Hard plastic track links slip on smooth floors, so each of the 96 links on a toy racer needs a grip piece, 2.88 million a year, pressed in from outside by a child. The link offers a 4.9 mm hole through 3 mm of material; measured from its outer face, track wheels pass 7.7 mm below, and ribs on the inside leave a radius of only 2.8 mm round the hole's axis. One piece may carry half of the 8.8 N vehicle as it rocks over an edge, with a sideways drag of similar size, and it must not work loose.

Grip calls for a soft material, and TPE can be injection moulded at this number with no curing. Softness also solves the fastening: a 5.5 mm barb squeezes through the 4.9 mm hole and opens behind it. Its 2.75 mm radius just fits between the ribs, and it reaches 1.4 mm below the link, well clear of the wheels.

The stem is 4.98 mm, 0.08 mm tight, so that the pad doesn't rattle. A blind core of about 2 mm runs up the stem and lets the barb fold inward as it goes in.

The head is 8.4 mm across and bears on the link round the hole. It stands 2.2 mm proud, with a rounded shoulder so that sideways drag doesn't catch its edge. The mould parts at the head's rim, and the barb is stripped out of the core.

The part in OpenSCAD (millimetres):

```openscad
// Track pad.

$fn = 96;

HOLE_D = 4.9;
STEM_D = 4.98;
LINK_PLATE = 2;
LINK_RIB = 1;
PAD_D = 8.4;
PAD_TOP_D = 6.4;
PAD_H = 2.2;
PAD_EDGE = 0.6;
PAD_BLEND = 1.6;
BARB_D = 5.5;
BARB_H = 1.4;
PAD_CORE = 2;
eps = 0.01;

stem = LINK_PLATE + LINK_RIB;

// catches under the link's plate
barb = [
    [0, -stem - BARB_H],
    [HOLE_D / 2 - 0.2, -stem - BARB_H],
    [BARB_D / 2, -stem - 0.5],
    [BARB_D / 2, -stem],
    [STEM_D / 2, -stem]
];

// rounded corner between the pad's sloping side and its top
side_angle = atan2((PAD_D - PAD_TOP_D) / 2, PAD_H - PAD_EDGE);
blend_x = PAD_TOP_D / 2 - PAD_BLEND * tan((90 - side_angle) / 2);
blend_steps = 24;
blend = [
    for (i = [0 : blend_steps])
        let (a = side_angle + (90 - side_angle) * i / blend_steps)
            [blend_x + PAD_BLEND * cos(a), PAD_H - PAD_BLEND + PAD_BLEND * sin(a)]
];

module pad() {
    difference() {
        rotate_extrude()
            polygon(concat(
                barb,
                [[STEM_D / 2, 0], [PAD_D / 2, 0], [PAD_D / 2, PAD_EDGE]],
                blend,
                [[0, PAD_H]]
            ));
        translate([0, 0, -stem - BARB_H - eps])
            cylinder(h = stem + BARB_H + eps, r1 = PAD_CORE / 2 + 0.05, r2 = PAD_CORE / 2 - 0.05);
    }
}

pad();
```
